This trough holds upper buffer over two hanging gels. Datum: middle of its floor's underside; x lengthwise, z up.

- Tank end walls: inner faces x ±121, tops z 56, 6 mm thick.
- Gel slots: 140 x 4 mm at y ±26.75. Each gasket has two ribs, 172.6 x 2.6 x 1.3 mm, 5.5 mm either side of its slot, and pushes up with 170 N.
- Clamps: 28 mm wide, centred on y ±31, backs at x ±96, tops at z -4.8; tipping 0.5° at most.
- Cams: 9.9 mm journals at y ±31, z -19, from x ±96.5 to ±106; 85 N down each.
- Cooler: 26 mm thick on the centre line, below z -9; risers 20 mm wide beyond x ±110.
- M3 plug seat: x 75, z 50, dry. A 0.25 mm wire runs from it, its level run covered by 500 ml.
- Buffer 4 to 45 °C; detergent.
- 1,500 a year.

One moulding in polycarbonate replaces many cemented pieces, and it is tough and clear. The basin is 193 x 91 mm at its floor, so 500 ml stands to about z 35. The wire's spine is at z 29 and the plug's post at z 50.

Both gaskets push the floor up while the cams pull the legs down. The floor is therefore 4.5 mm thick, with eight gussets on each long wall and eight pairs on the spine. Ribs are about 2.5 mm or less, thinner than the walls, to limit sink.

The gaskets' ribs grip in grooves 2 mm wide and 2 mm deep, with room above to bulge. Plumb lands 28.3 mm apart guide each clamp over about 32 mm, which allows 0.5 degrees. The legs stand 28 mm apart and straddle the cooler.

Flanges rest on the end walls, and brackets at x ±120 centre the trough. Side slides form the ribbed ends. Cam holes are moulded small and reamed to 10 mm, and the post is tapped M3.

The model, in CadQuery:

```python
"""Trough."""

import cadquery as cq
from math import radians, sqrt, tan

TANK_L = 254
DRAFT = 0.5
SLOPE = tan(radians(DRAFT))
WALL, RIB, BRACKET_T = 3, 2.4, 2
FLOOR = 4.5  # stiff against the gaskets' push
END_X, SIDE_Y, RIM_Z = 100, 48.5, 56
FLANGE_W, CUTOUT_X, CUTOUT_W = 105, 107, 27
KEYHOLE_X, KEYHOLE_Y, KEYHOLE_D, KEYHOLE_W = 115, 39, 9.5, 6
GRID_X, GRID_PITCH, GRID_Z = 106, 15.5, (RIB / 2, 20.5, 40)
RING_D, STAR_ANGLE = 16.5, 50
LEG_H, LEG_X, LEG_Y, CHEEK_X, SKIRT_H, CHEEK_R = 39, 96.5, 14, 89, 8, 4
STATION_Y = 2 * GRID_PITCH  # middle of a clamp, and its cam
CAM_Z, CAM_HOLE, CAM_BOSS = -19, 10, 16
GUIDE_W, GUIDE_PLAY, GUIDE_RELIEF, REAM_STOCK = 3, 0.3, 0.8, 0.3
GUSSETS, GUSSET_PITCH = 8, 21
SIDE_GUSSET, END_GUSSET, SPINE_GUSSET = (16, 37), (24.5, 31), (15, 20)  # reach, height
RUNG_Y, RUNG_H = 23, 3  # low ribs that carry the spine's gussets on to the slots
BRACKET_X, BRACKET_H = 120, 13  # the brackets under the flanges centre the trough between the end walls
SPINE_Z, SPINE_STEP_X, SPINE_HEAD_Z, SPINE_TAIL_Z = 29, 66.5, (36, 22), (42, 33)
POST_X, POST_D, POST_Z = 75, 9, 50
POST_CORE_D, POST_CORE_Z = 5.5, 36  # cored from below
ANCHOR_X, ANCHOR_D = -GUSSET_PITCH * (GUSSETS - 1) / 2, 4.5
PEG_D, PEG_H, WIRE_GROOVE_W, WIRE_GROOVE_H = 2, 2.5, 1, 0.5
PAD_D, PAD_H = 9, 0.5
SLOT_L, SLOT_W = 140, 4
GROOVE_L, GROOVE_W, GROOVE_H, GROOVE_PITCH = 172, 2, 2, 11
GLASS_W = 180
GLASS_T = 3
SPACER_T = 1.5
STACK = 2 * GLASS_T + SPACER_T
REAR_JAW = 6
FRONT_JAW = 6
THROAT = 16
CLAMP_W = REAR_JAW + THROAT + FRONT_JAW
STUD_D = 3
STUD_DRILL = 2.5
TAP_DEPTH = 8
DRILL_DEPTH = 10
SEAT_Y = -STATION_Y + CLAMP_W / 2 - REAR_JAW  # where the glass lies on the rear jaws, from the trough's middle
SLOT_Y = STACK / 2 - SEAT_Y


def trapezium(half, z0, z1, lean):
    """Corners of a drafted outline from z0 to z1 that is 2 x half wide at z = 0 and leans out upward (1) or downward (-1)."""
    low, high = half + lean * z0 * SLOPE, half + lean * z1 * SLOPE
    return [(-low, z0), (low, z0), (high, z1), (-high, z1)]


def end_outline(top):
    """The trough seen from its end: the basin on two legs."""
    outer = trapezium(SIDE_Y, -LEG_H, top, 1)
    gap = trapezium(LEG_Y, -LEG_H, 0, -1)
    return [outer[0], gap[0], gap[3], gap[2], gap[1], outer[1], outer[2], outer[3]]


def end_grid(ring):
    """The ribs on an end of the trough, from z = 0 outward: a grid on the wall and a star round each cam hole."""
    depth = GRID_X - END_X
    flare = depth * SLOPE  # the ribs are thicker at the wall, by this much on each side
    ribs = (
        cq.Workplane()
        .polyline(trapezium(LEG_Y + RIB + flare, -2 * LEG_H, RIB / 2, -1)).close()
        .extrude(depth, taper=DRAFT)
        .pushPoints([(0, z) for z in GRID_Z])
        .rect(FLANGE_W, RIB + 2 * flare)
        .extrude(depth, taper=DRAFT)
        .pushPoints([(k * GRID_PITCH, RIM_Z + RIB / 2) for k in (-2, -1, 0, 1, 2)])
        .rect(RIB + 2 * flare, 2 * RIM_Z)
        .extrude(depth, taper=DRAFT)
        .pushPoints([(-STATION_Y, CAM_Z), (STATION_Y, CAM_Z)])
        .circle(CAM_BOSS / 2 + flare)
        .extrude(depth, taper=DRAFT)
    )
    for angle, length in ((0, LEG_H), (90, LEG_H), (STAR_ANGLE, 1.25 * LEG_H), (-STAR_ANGLE, 1.25 * LEG_H)):
        bar = (
            cq.Workplane()
            .rect(length + 2 * flare, RIB + 2 * flare)
            .extrude(depth, taper=DRAFT)
            .rotate((0, 0, 0), (0, 0, 1), angle)
        )
        for y in (-STATION_Y, STATION_Y):
            ribs = ribs.union(bar.translate((y, CAM_Z, 0)))
    if ring:
        ribs = ribs.union(
            cq.Workplane(origin=(STATION_Y, GRID_Z[-1], 0))
            .circle(RING_D / 2 + flare)
            .extrude(depth, taper=DRAFT)
        ).cut(
            cq.Workplane(origin=(STATION_Y, GRID_Z[-1], depth))
            .circle(RING_D / 2 - RIB)
            .extrude(-depth, taper=DRAFT)
        )
    pockets = (
        cq.Workplane(origin=(0, 0, depth))
        .polyline(trapezium(SIDE_Y - RIB, RIB - LEG_H, RIM_Z + 2 * WALL - RIB, 1)).close()
        .extrude(-depth, taper=DRAFT)
        .cut(ribs)
    )
    return (
        cq.Workplane()
        .polyline(end_outline(RIM_Z + WALL / 2)).close()
        .extrude(depth, taper=DRAFT)
        .cut(pockets)
    )


def gusset(reach, height, thick=RIB):
    """A drafted triangular rib that stands on z = 0, with its back in a wall at x = 0."""
    lean = height * SLOPE
    return cq.Workplane("XZ").wedge(
        reach, height, thick, 0, lean, 0.5, thick - lean, centered=(False, False, True)
    )


def spine():
    """The wall along the middle of the basin, from end to end: it stiffens the floor and carries the electrode."""
    section = (
        cq.Workplane("YZ")
        .polyline(trapezium(WALL / 2, 0, POST_Z, -1)).close()
        .extrude(END_X, both=True)
    )
    return (
        cq.Workplane("XZ")
        .polyline([
            (1 - END_X, FLOOR), (END_X - 1, FLOOR), (END_X - 1, SPINE_TAIL_Z[1]), (POST_X, SPINE_TAIL_Z[0]),
            (POST_X - POST_D / 2 + 0.5, POST_Z - 1), (SPINE_STEP_X, SPINE_Z), (ANCHOR_X, SPINE_Z),
            (ANCHOR_X, SPINE_HEAD_Z[1]), (1 - END_X, SPINE_HEAD_Z[0]),
        ]).close()
        .extrude(WALL, both=True)
        .intersect(section)
    )


def flange():
    """The rim with both end flanges."""
    plate = (
        cq.Workplane(origin=(0, 0, RIM_Z))
        .rect(TANK_L, FLANGE_W)
        .extrude(WALL)
        .pushPoints([(-TANK_L / 2, 0), (TANK_L / 2, 0)])
        .rect(TANK_L - 2 * CUTOUT_X, CUTOUT_W)
        .cutBlind(WALL)
    )
    half = KEYHOLE_W / 2
    neck_x = -KEYHOLE_X - sqrt((KEYHOLE_D / 2) ** 2 - half**2)
    for y in (-KEYHOLE_Y, KEYHOLE_Y):
        plate = (
            plate.moveTo(-TANK_L, y - half)
            .lineTo(neck_x, y - half)
            .threePointArc((KEYHOLE_D / 2 - KEYHOLE_X, y), (neck_x, y + half))
            .lineTo(-TANK_L, y + half)
            .close()
            .cutBlind(WALL)
        )
    return plate.edges("|Z").fillet(2).faces(">Z").edges().fillet(1)


def basin():
    """The room for the upper buffer."""
    plan = cq.Sketch().rect(2 * LEG_X, 2 * (SIDE_Y - WALL)).vertices().fillet(2).reset()
    return (
        cq.Workplane(origin=(0, 0, FLOOR))
        .placeSketch(plan)
        .extrude(RIM_Z, taper=-2 * DRAFT)
        .faces("<Z").edges().fillet(1)
    )


def cam_holes(d):
    return (
        cq.Workplane("YZ")
        .pushPoints([(-STATION_Y, CAM_Z), (STATION_Y, CAM_Z)])
        .circle(d / 2)
        .extrude(GRID_X, both=True)
    )


def trough_blank():
    """The trough as moulded."""
    trough = (
        cq.Workplane("YZ")
        .polyline(end_outline(RIM_Z + WALL / 2)).close()
        .extrude(END_X, both=True)
        .union(flange())
        .cut(basin())
    )
    # two channels that guide the clamps, opened at the sides down to skirts and cheeks
    flare = 2 * LEG_H * SLOPE
    trough = trough.cut(
        cq.Workplane(origin=(0, 0, -LEG_H))
        .pushPoints([(0, -STATION_Y), (0, STATION_Y)])
        .rect(2 * LEG_X + flare, CLAMP_W + GUIDE_RELIEF + flare)
        .extrude(LEG_H, taper=DRAFT)
    )
    trough = trough.cut(
        cq.Workplane("XZ")
        .polyline(trapezium(CHEEK_X, -LEG_H, -SKIRT_H, -1)).close()
        .extrude(FLANGE_W, both=True)
        .edges("|Y and >Z").fillet(CHEEK_R)
    )
    # plumb lands on the cheeks hold the clamps upright against the gasket, which pushes inboard of the cams
    land_x, land_y = (GLASS_W + GUIDE_W) / 2, (CLAMP_W + GUIDE_PLAY + 1) / 2
    trough = trough.union(
        cq.Workplane()
        .pushPoints([
            (x, y + dy)
            for x in (-land_x, land_x)
            for y in (-STATION_Y, STATION_Y)
            for dy in (-land_y, land_y)
        ])
        .rect(GUIDE_W, 1)
        .extrude(-LEG_H)
    )
    # ends: ribs, brackets under the flange, gussets inside
    for side in (1, -1):
        end = cq.Plane(origin=(side * END_X, 0, 0), xDir=(0, side, 0), normal=(side, 0, 0))
        trough = trough.union(end_grid(ring=side > 0).val().moved(cq.Location(end)))
        for y in (-SIDE_Y + 0.8, -STATION_Y, STATION_Y, SIDE_Y - 0.8):
            root = cq.Plane(origin=(side * END_X, y, RIM_Z + 0.5), xDir=(0, 0, -1), normal=(side, 0, 0))
            bracket = gusset(BRACKET_H, BRACKET_X - END_X, BRACKET_T)
            trough = trough.union(bracket.val().moved(cq.Location(root)))
        rib = gusset(*END_GUSSET).rotate((0, 0, 0), (0, 0, 1), 90 + side * 90)
        for k in (-2, -1, 1, 2):
            trough = trough.union(rib.translate((side * (END_X - WALL / 2), k * GRID_PITCH, FLOOR)))
    # gussets that carry the gasket's push into the long walls and the spine
    trough = trough.union(spine())
    for side in (1, -1):
        side_rib = gusset(*SIDE_GUSSET).rotate((0, 0, 0), (0, 0, 1), -side * 90).val()
        trough = trough.union(
            cq.Workplane(origin=(0, side * (SIDE_Y - WALL / 2), FLOOR))
            .rarray(GUSSET_PITCH, 1, GUSSETS, 1)
            .eachpoint(lambda loc: side_rib.moved(loc))
        )
        spine_rib = gusset(*SPINE_GUSSET).rotate((0, 0, 0), (0, 0, 1), side * 90).val()
        trough = trough.union(
            cq.Workplane(origin=(0, 0, FLOOR))
            .rarray(GUSSET_PITCH, 1, GUSSETS, 1)
            .eachpoint(lambda loc: spine_rib.moved(loc))
        )
    trough = trough.union(
        cq.Workplane(origin=(0, 0, FLOOR))
        .rarray(GUSSET_PITCH, 1, GUSSETS, 1)
        .box(BRACKET_T, 2 * RUNG_Y, RUNG_H, centered=(True, True, False))
    )
    trough = trough.union(cq.Workplane().circle(PAD_D / 2).extrude(-PAD_H))  # round pad under the middle of the floor
    # post for the plug; anchor, groove and peg for the electrode
    for x, d, top in ((POST_X, POST_D, POST_Z), (ANCHOR_X, ANCHOR_D, SPINE_Z)):
        height = top - FLOOR
        trough = trough.union(
            cq.Solid.makeCone(d / 2 + height * SLOPE, d / 2, height, cq.Vector(x, 0, FLOOR))
        )
    trough = trough.cut(
        cq.Workplane(origin=(0, 0, SPINE_Z))
        .slot2D(2 * SPINE_STEP_X, WIRE_GROOVE_W)
        .extrude(-WIRE_GROOVE_H)
    )
    trough = trough.union(cq.Workplane(origin=(ANCHOR_X, 0, SPINE_Z)).circle(PEG_D / 2).extrude(PEG_H))
    trough = trough.cut(
        cq.Solid.makeCone(
            POST_CORE_D / 2, POST_CORE_D / 2 - POST_CORE_Z * SLOPE, POST_CORE_Z, cq.Vector(POST_X, 0, 0)
        )
    )
    trough = trough.cut(cq.Workplane(origin=(POST_X, 0, POST_Z)).circle(STUD_DRILL / 2).extrude(-DRILL_DEPTH))
    # slots to the gels, grooves for the gaskets' ribs, cam holes
    trough = trough.cut(
        cq.Workplane()
        .pushPoints([(0, -SLOT_Y), (0, SLOT_Y)])
        .slot2D(SLOT_L, SLOT_W)
        .extrude(FLOOR)
    )
    trough = trough.cut(
        cq.Workplane()
        .pushPoints([(0, y + dy) for y in (-SLOT_Y, SLOT_Y) for dy in (-GROOVE_PITCH / 2, GROOVE_PITCH / 2)])
        .slot2D(GROOVE_L, GROOVE_W)
        .extrude(GROOVE_H)
    )
    return trough.cut(cam_holes(CAM_HOLE - REAM_STOCK))


result = (
    trough_blank()
    .cut(cq.Workplane(origin=(POST_X, 0, POST_Z)).circle(STUD_D / 2).extrude(-TAP_DEPTH))
    .cut(cam_holes(CAM_HOLE))
)
```
